A toy robot's left foot holds a small gearbox, split lengthwise. You have the inner half; the outer one is screwed on.

From the wheel axle: x backward, y up, z outward from the seam.

- Axle end 2.0, to z -7.2, with a gear 15.9 across from z -5.2 to -2; its last tooth load is 8 N.
- Gear pin 2.0 at (10.1, 0), to z -7, with a wheel 15 across, whose pinion reaches z -5.2.
- Motor axis at y 9.55: can 20.1 across, 15.1 over its flats, 25 long, from x 19.8. Its worm, 6 across, points forward, to x 6.4.
- Ankle pin 4.0 at (13.8, 25), turning; the shin's faces are 6.2 from the seam.
- Link pin 4.0 × 10, fixed, at (28.8, 25); a link 4 thick swings on it.
- Foot floor, 1.6 thick, from y -5.2, behind x 21. As far back as x 39.4 its edge is 2.0 from the seam; behind that it runs on under the seam. The ground is at y -11.
- Screws 2.3 × 7 at (-2.3, 12), (9.1, 18.8), (42.9, -1), through 1.9 of the outer half, which has slots 2.1 wide at (3.3, 15.4) and (31.3, -1.2).

Greased; 100,000 a year.

Shafts turn in this half, so it is moulded in acetal, which runs on steel with a little grease. That saves every bush.

A plate 1.9 thick follows the mechanism, with pockets for motor, worm, gears and link. The gears' pockets are 5.4 deep, 0.2 more than the gear reaches, and the wall behind them is mostly 1.5. The motor lies in a half cradle with flats above and below, so the can can't turn.

Turning pins have 0.1 of play: the axle's hole is 2.1 and the ankle's 4.1. The ankle's boss is 6 high, which leaves 0.2 to the shin, and two ribs brace it. The fixed link pin is pressed into a 3.96 hole. It also places the two halves on each other; two 2 mm studs in the outer half's slots only stop them from turning about it.

Posts of 4.8 take the screws, which bite 5.1 deep. Two ribs take the foot's floor between them, with 0.3 of play, and so keep the gearbox at its height.

The model, in FreeCAD:

```python
"""Gearbox inner left.

The axes point as in the brief, but x counts from midway between the ankle pin and the link pin, and y from the ground: the wheel axle is at (-21.3, 11).
"""

import math
import FreeCAD as App
import Part
from FreeCAD import Vector

LIMB_WALL = 1.6
DRAFT = 1.0
PIN_DRAFT = 0.7
BORE_DRAFT = 0.55
FAR = 45  # beyond the part on every side
SCREW_L = 7
PILOT = 1.8
POST_D = 4.6
LEAD_IN = 0.3
ANKLE_Z = 36
PIVOT_Y = -7.5
LINK_Y = 7.5
PIVOT_D = 4
PIVOT_BOSS = 7.2
PIVOT_PLAY = 0.1
PIVOT_TIGHT = 0.04
LINK_PIN_L = 10
TOWER_HALF = 6
LINK_T = 4
SOLE_Y = (5.8, 14.7)
WHEEL_D = 22
AXLE_X = -21.3
GATE_RING = (4.2, 7)
SHAFT_D = 2
MODULE = 0.5
WHEEL_TEETH = 28
PINION_TEETH = 10
GEAR_TEETH = 30
WORM_PITCH_D = 5
WORM_L = 10
MESH_PLAY = 0.1
MOTOR_X = -1.5
MOTOR_D = 20.1
MOTOR_FLATS = 15.1
MOTOR_L = 25
WORM_SEAT = 3.4
CASE_T, GEAR_ROOM, CASE_SIDES, CLUSTER_PIN_L = 1.9, (5.4, 1.9), (6.9, 4), 10
AXLE_LEAD_IN = 0.15
CASE = [(-30.8, 1.6, 9.4), (-4, 1.6, 5), (-1, 4.2), (18, 4.2), (18, 7.7), (25.2, 7.7, 1.5), (25.2, 16.8, 0.6), (17.5, 16.8), (17.5, 29.5, 1), (11.9, 29.5), (11.9, 40, 3), (-10.2, 40.4, 4), (-15.8, 32, 4), (-27, 25.4, 3), (-30.8, 14, 6)]
CASE_SCREWS, CASE_DOWELS, KEEL = [(-23.6, 23), (-12.2, 29.8), (21.6, 10)], [(-18, 26.4), (10, 9.8)], (0, 18)
AXLE_Y = WHEEL_D / 2
CLUSTER_X = AXLE_X + MODULE * (PINION_TEETH + GEAR_TEETH) / 2 + MESH_PLAY
MOTOR_Y = AXLE_Y + (MODULE * WHEEL_TEETH + WORM_PITCH_D) / 2 + MESH_PLAY / 2


def slope(degrees):
    return math.tan(math.radians(degrees))


def oblong(x, y, wide, high, corner=0):
    return [(x + i * wide / 2, y + k * high / 2, corner) for i, k in ((-1, -1), (1, -1), (1, 1), (-1, 1))]


def ring(items):
    """Each item with its neighbours before and after."""
    return list(zip(items[-1:] + items, items, items[1:] + items[:1]))


def outline(points, z=0, inset=0):
    """A closed wire at height z, drawn in by inset: straight lines through (x, y, corner radius), counterclockwise."""
    up = Vector(0, 0, 1)
    moved = []
    for a, b, c in ring([Vector(p[0], p[1], z) for p in points]):
        before, after = up.cross((b - a).normalize()), up.cross((c - b).normalize())
        middle = (before + after).normalize()
        moved.append(b + middle * (inset / middle.dot(before)))
    corners = []
    for point, (a, b, c) in zip(points, ring(moved)):
        into, out = (b - a).normalize(), (c - b).normalize()
        if len(point) < 3 or not point[2]:
            corners.append([b])
            continue
        radius = max(point[2] - math.copysign(1, into.cross(out).z) * inset, 0.25)
        half = into.getAngle(out) / 2
        reach = radius * math.tan(half)
        corners.append([b - into * reach, b + (out - into).normalize() * (radius * (1 / math.cos(half) - 1)), b + out * reach])
    edges = []
    for _, here, after in ring(corners):
        if len(here) > 1:
            edges.append(Part.Arc(*here).toShape())
        edges.append(Part.LineSegment(here[-1], after[0]).toShape())
    return Part.Wire(edges)


def prism(points, z0, z1, draft=DRAFT):
    """An outline at z0, narrowing toward z1 by its draft."""
    return Part.makeLoft([outline(points, z0), outline(points, z1, abs(z1 - z0) * slope(draft))], True, True)


def pin(at, d, z0, z1, draft=0):
    """A round pin, d across at z0, narrowing toward z1 by its draft (widening, if that is negative)."""
    length = abs(z1 - z0)
    if draft:
        body = Part.makeCone(d / 2, d / 2 - length * slope(draft), length)
    else:
        body = Part.makeCylinder(d / 2, length)
    if z1 < z0:
        body.rotate(Vector(0, 0, 0), Vector(1, 0, 0), 180)
    body.translate(Vector(at[0], at[1], z0))
    return body


def bore(at, d, z0, z1, lead_in=LEAD_IN):
    """A hole for a pin, d across, with a lead-in at z0."""
    way = math.copysign(1, z1 - z0)
    profile = [(0, z0 - way * 0.02), (d / 2 + lead_in + 0.02, z0 - way * 0.02), (d / 2, z0 + way * lead_in), (d / 2, z1), (0, z1)]
    points = [Vector(at[0] + r, at[1], z) for r, z in profile]
    face = Part.Face(Part.makePolygon(points + points[:1]))
    return face.revolve(Vector(at[0], at[1], 0), Vector(0, 0, 1), 360)


def turned(*profile):
    """The lower half of a body about the motor's axis, from (x, radius)."""
    profile = [(profile[0][0], 0), *profile, (profile[-1][0], 0)]
    points = [Vector(x, MOTOR_Y + r, 0) for x, r in profile]
    face = Part.Face(Part.makePolygon(points + points[:1]))
    return face.revolve(Vector(0, MOTOR_Y, 0), Vector(-1, 0, 0), 180)


ANKLE = (PIVOT_Y, ANKLE_Z)
ANKLE_LINK = (LINK_Y, ANKLE_Z)
AXLE = (AXLE_X, AXLE_Y)
CLUSTER = (CLUSTER_X, AXLE_Y)


def motor_section(x0, x1, grown):
    """A half of the motor's can, flats up and down, with draft."""
    r, flat = MOTOR_D / 2 + grown, MOTOR_FLATS / 2 + grown + 0.08
    can = turned((x0, 1), (x0 + 0.15, r), (x1 - 0.15, r), (x1, 1))
    return can.common(prism(oblong(10, MOTOR_Y, 80, 2 * flat), 0, -FAR, PIN_DRAFT))


def gear_rooms():
    """The rooms for motor, worm, gears and the link's eye."""
    wheel, gear = (MODULE * (teeth + 2) + 0.6 for teeth in (WHEEL_TEETH, GEAR_TEETH))
    worm = WORM_PITCH_D / 2 + MODULE + 0.35
    return [
        pin(CLUSTER, wheel, 0, -GEAR_ROOM[0], PIN_DRAFT),
        pin(AXLE, gear, 0, -GEAR_ROOM[0], PIN_DRAFT),
        turned((MOTOR_X - WORM_SEAT - WORM_L - 0.7, worm), (MOTOR_X + 2, worm + 0.3)),
        motor_section(MOTOR_X - 0.2, MOTOR_X + MOTOR_L + 0.2, 0.05),
        prism(oblong(LINK_Y + 3, ANKLE_Z + 6, 14.4, 20, 3.6), 0, -(LINK_T / 2 + 0.2)),
    ]


def gate_ring():
    """Room for the stub of a gear's gate: the axle gear's inside."""
    floor = -GEAR_ROOM[0]
    return pin(AXLE, GATE_RING[1], floor + 0.2, floor - 0.45).cut(pin(AXLE, GATE_RING[0], -FAR, FAR))


def make_gearbox_inner_left():
    depth = CASE_SIDES[0]
    low, high = SOLE_Y[0] - 0.1, SOLE_Y[0] + LIMB_WALL + 0.2
    half = prism(CASE, 0, -CASE_T)
    bodies = [
        [pin(CLUSTER, MODULE * (WHEEL_TEETH + 2) + 3, 0, -depth, PIN_DRAFT)],
        [pin(AXLE, 2 * (AXLE_X - CASE[0][0]) - 0.3, 0, -depth, PIN_DRAFT)],
        [turned((MOTOR_X - WORM_SEAT - WORM_L - 1.9, CASE_SIDES[1] + 0.3), (MOTOR_X, CASE_SIDES[1] + 0.6))],
        [motor_section(MOTOR_X - 1.6, CASE[8][0] - 0.3, 1.25)],
        [prism([(LINK_Y - 6, 28.2), (LINK_Y + 4.1, 28.2), (LINK_Y + 4.1, ANKLE_Z + 3.9, 3.4), (LINK_Y - 6, ANKLE_Z + 3.9)], 0, -(LINK_T / 2 + 1.8))],  # the link's fork
        [prism(oblong(*rib_at), 0, -(CASE_SIDES[1] - 0.4)) for rib_at in ((PIVOT_Y, ANKLE_Z - 7.5, 1.8, 11), (PIVOT_Y / 2 + 2, ANKLE_Z, 8, 1.8))],  # these brace the ankle's boss
        [pin(at, PIVOT_BOSS + 0.2, 0, -(TOWER_HALF + k), PIN_DRAFT) for at, k in ((ANKLE, 0), (ANKLE_LINK, 0.5))],
        [prism(oblong(sum(KEEL) / 2, (y0 + y1) / 2, KEEL[1] - KEEL[0] - 1, y1 - y0), 0, -(CASE_T + 2.2), PIN_DRAFT) for y0, y1 in ((low - 1.3, low), (high, high + 1.3))],  # the foot's floor runs between these
        [pin(at, POST_D + 0.2, 0, -SCREW_L, PIN_DRAFT) for at in CASE_SCREWS],
        [pin(at, 2, 0, CASE_T - 0.2, 2) for at in CASE_DOWELS],
    ]
    for group in bodies:
        half = half.fuse(group).removeSplitter()
    half = half.cut([*gear_rooms(), gate_ring()]).removeSplitter()
    half = half.cut([pin(at, PILOT - 0.06, 1, -FAR, -BORE_DRAFT) for at in CASE_SCREWS])
    half = half.cut(bore(AXLE, SHAFT_D + PIVOT_PLAY, -GEAR_ROOM[0], -FAR, AXLE_LEAD_IN))
    half = half.cut([
        bore(ANKLE, PIVOT_D + PIVOT_PLAY, -TOWER_HALF, 1),
        bore(ANKLE_LINK, PIVOT_D - PIVOT_TIGHT, -(LINK_T / 2 + 0.2), -(LINK_PIN_L / 2 + 0.2)),
    ])
    half = half.fuse(pin(CLUSTER, 4.4, -GEAR_ROOM[0], -8.2, DRAFT)).removeSplitter()
    return half.cut(pin(CLUSTER, SHAFT_D + 0.05, 1, 2.9 - CLUSTER_PIN_L)).removeSplitter()


result = make_gearbox_inner_left()
Part.show(result)
```
